A copper terminal has to pass through a glass seal, but copper grows about 17 ppm/K and the glass 9.4. Design the sleeve that separates them and keeps the case gas-tight.

Zero is the top of the glass, which goes down 2.6 mm. The hole through it is 3.3 mm across, and a steel ring outside squeezes the glass inward. The terminal enters from above. Its shoulder, 3.3 mm across, rests on the sleeve at 1.5 mm. Below the shoulder is a spigot, 2.8 mm across and 0.8 mm long, which is brazed in, and then a 2.6 mm pin that runs down through the sleeve. Glass and braze are fired together near 970 °C. Loads at the terminal, together: 90 N upward, up to 1 mm off the axis, and 11 N sideways at 9 mm above zero. The order is for 200,000 a year.

The glass needs a metal that grows nearly as it does. Stainless 430 grows about 11.2 ppm/K, close enough for a seal that is also squeezed from outside.

I use drawn tube, 3.3 mm outside with a 0.2 mm wall. The 2.9 mm bore leaves 0.05 mm a side round the spigot, a good gap for braze, and 0.15 mm round the pin, which stays empty. The copper is therefore joined only from 0.7 mm above the glass upward, and little of its movement reaches the seal.

The tube is 4.4 mm long: 1.5 mm above the glass, 2.6 mm in it and 0.3 mm below. Its section is 1.95 mm², so 90 N gives 46 MPa. Bending at the glass, 11 x 9 + 90 x 1 = 189 N mm, adds about 133 MPa, still below yield. It is cut to length and deburred, and plated once the seal is made.

The part in FreeCAD (millimetres):

```python
"""Terminal tube. Seals to the glass and keeps the copper's expansion from it.

Z = 0 is the tube's lower end, 2.9 mm below the top of the glass.
TUBE_Z and TUBE_TOP count from the diode's seat on its heat sink, 13 mm below the top of the glass.
"""

import FreeCAD as App
import Part
from FreeCAD import Vector

TUBE_D = 3.3
TUBE_WALL, TUBE_Z, TUBE_TOP = 0.2, 10.1, 14.5  # the braze at its top lies under the plating

height = TUBE_TOP - TUBE_Z
tube = Part.makeCylinder(TUBE_D / 2, height)
bore = Part.makeCylinder(TUBE_D / 2 - TUBE_WALL, height + 2, Vector(0, 0, -1))

result = tube.cut(bore)
Part.show(result)
```
